An axle housing rocks on a 30 mm pin under a vehicle's carrier plate. This part hangs from the plate and holds the pin's rear end. Datum: pin axis and the face towards the housing.

- Plate: flat, 53 mm above the pin. M8 screws come down at ±18 and ±52 mm sideways, 14 mm behind the datum face; 6 mm dowels, 8 mm proud, at ±35 mm.
- Flanged bush: 34 mm outside, 24 long, with a bend under its 42 mm flange; a 2 mm O-ring behind it.
- The pin ends 28 mm behind the datum face and is fitted from there.
- The housing surrounds this part with a recess of radius 39.5, opening to ±43 at 32 mm above the pin. Its top edges lie there, at ±51.
- Rocking: 6° free, stopped before 8°.
- Loads: 9 kN vertical with 9 kN sideways, 2.2 kN along the pin.
- Wet floors; 300 a year.

The weight presses this lug between plate and pin, so a solid T milled from C45 bar does the job, nickel-plated against the wet.

It is 28 mm thick. Round the pin its radius is 35 mm, which leaves 4.5 mm to the recess, and the neck flares to ±37. The T's bar reaches ±64 and is 15 mm thick. Its underside lies 38 mm above the pin, where the housing's edge meets it at 7°. 

The bush's seat is 34 mm and 24.2 deep. A 2 mm chamfer clears the bend, so the flange lies flat. Behind it follow a 33.2 mm room for the O-ring and a 31 mm mouth for the pin. On 30 × 24 mm, 13 kN in all is 18 MPa.

The thrust tilts the foot: 2,200 × 53 / 14 = 8.3 kN, or 2.1 kN for each of four M8 screws; the sideways load adds at most 9,000 × 53 / 116 = 4.1 kN to one.

CAD program (build123d, mm):

```python
"""Rear lug."""

import math
from build123d import *

PIN_Z = 274
PLATE_Z = 327
PITCH = {3: 0.5, 4: 0.7, 5: 0.8, 6: 1, 8: 1.25, 10: 1, 12: 1.75}
CORE = {3: 2.5, 4: 3.3, 5: 4.2, 6: 5, 8: 6.8, 10: 9, 12: 10.2}
DOWEL_D = 6
DOWEL_HOLE = 10
DOWEL_FREE = DOWEL_D + 0.02
LUG_T, LUG_R, LUG_NECK, LUG_FILLET = 28, 35, 37, 4
BAR_HALF = 64
BAR_T = 15
LUG_TOP = PLATE_Z - PIN_Z
LUG_DEPTH, LUG_MOUTH = 18, 31
BUSH_D = 34
BUSH_L = 24
BUSH_T = 2
BUSH_SEAT = BUSH_L + 0.2
BUSH_CHAMFER = BUSH_T  # at the seat's mouth: it clears the bend under the bush's flange
WIPER_D, WIPER_L = 33.2, 2.6  # room for an O-ring behind the bush, which keeps the floor's dirt out
HOUSING_X = (-72, 64)
REAR_LUG_X = HOUSING_X[0] + LUG_T
REAR_LUG_SCREWS = [(REAR_LUG_X - LUG_T / 2, y) for y in (-52, -18, 18, 52)]
REAR_LUG_DOWELS = [(REAR_LUG_X - LUG_T / 2, y) for y in (-35, 35)]
DOWN = (Align.CENTER, Align.CENTER, Align.MAX)


def R(size):
    return "round", size


def corners(points):
    """A closed outline as (x, y, radius of the arc that arrives there; + turns left), from points that may carry R()."""
    out = []
    for before, point, after in zip([points[-1], *points], points, [*points[1:], points[0]]):
        if len(point) == 2:
            out.append((*point, 0))
            continue
        at, (kind, size) = Vector(*point[:2]), point[2]
        back, on = ((Vector(*p[:2]) - at).normalized() for p in (before, after))
        leg = size if kind == "chamfer" else size / math.tan(math.radians(back.get_angle(on)) / 2)
        a, b = at + back * leg, at + on * leg
        out += [(a.X, a.Y, 0), (b.X, b.Y, 0 if kind == "chamfer" else math.copysign(size, on.cross(back).Z))]
    return out


def outline(points, plane=Plane.XZ):
    path = corners(points)
    with BuildSketch(plane) as sketch:
        with BuildLine():
            for a, b in zip([path[-1], *path], path):
                if b[2]:
                    RadiusArc(a[:2], b[:2], -b[2])
                elif math.dist(a[:2], b[:2]) > 1e-6:
                    Line(a[:2], b[:2])
        make_face()
    return sketch.sketch


def hole(d, depth, lead=0):
    """A hole down from the present locations."""
    Cylinder(d / 2, depth, align=DOWN, mode=Mode.SUBTRACT)
    if lead:
        Cone(d / 2, d / 2 + lead, lead, align=DOWN, mode=Mode.SUBTRACT)


def tapped(d, depth):
    """A blind thread, drilled two pitches deeper."""
    hole(CORE[d], depth + 2 * PITCH[d])
    hole(d, depth)


def pilot_drill(d):
    """The stock drill that goes before a reamer."""
    return round(d - 0.22, 1)


def dowel_hole(d=DOWEL_FREE, depth=DOWEL_HOLE):
    hole(pilot_drill(d), depth + 1)
    hole(d, depth, 0.3)


def on(points, z, flip=False):
    """Locations on a level face; flip for one that looks down."""
    return Locations(*[Pos(x, y, z) * Rot(180 * flip, 0, 0) for x, y in points])


BAR_UNDER = LUG_TOP - BAR_T


def u_shape(r, half, top):
    """The lower corner of an outline that is round about the pin and flares up to (half, top)."""
    lean = math.acos(r / math.hypot(half, top)) - math.atan2(top, half)
    return r * math.tan(math.pi / 4 - lean / 2), -r, R(r)


def mirrored(side):
    return side + [(-p[0], *p[1:]) for p in side[::-1]]


REAR_LUG_OUTLINE = mirrored([u_shape(LUG_R, LUG_NECK, BAR_UNDER), (LUG_NECK, BAR_UNDER, R(LUG_FILLET + 0.2)), (BAR_HALF, BAR_UNDER), (BAR_HALF, LUG_TOP)])


def lug_bore(way):
    with Locations(Rot(0, -90 * way, 0)):
        hole(BUSH_D, BUSH_SEAT, BUSH_CHAMFER)
        hole(WIPER_D, BUSH_SEAT + WIPER_L)
        hole(LUG_MOUTH, LUG_T)


with BuildPart() as lug:
    extrude(outline(REAR_LUG_OUTLINE, Plane.YZ), LUG_T, dir=(-1, 0, 0))
    lug_bore(-1)
    with on([(x - REAR_LUG_X, y) for x, y in REAR_LUG_SCREWS if abs(y) < LUG_NECK], LUG_TOP):
        tapped(8, LUG_DEPTH)
    with on([(x - REAR_LUG_X, y) for x, y in REAR_LUG_SCREWS if abs(y) > LUG_NECK], LUG_TOP):
        hole(8, BAR_T)
    with on([(x - REAR_LUG_X, y) for x, y in REAR_LUG_DOWELS], LUG_TOP):
        dowel_hole()

result = lug.part
```
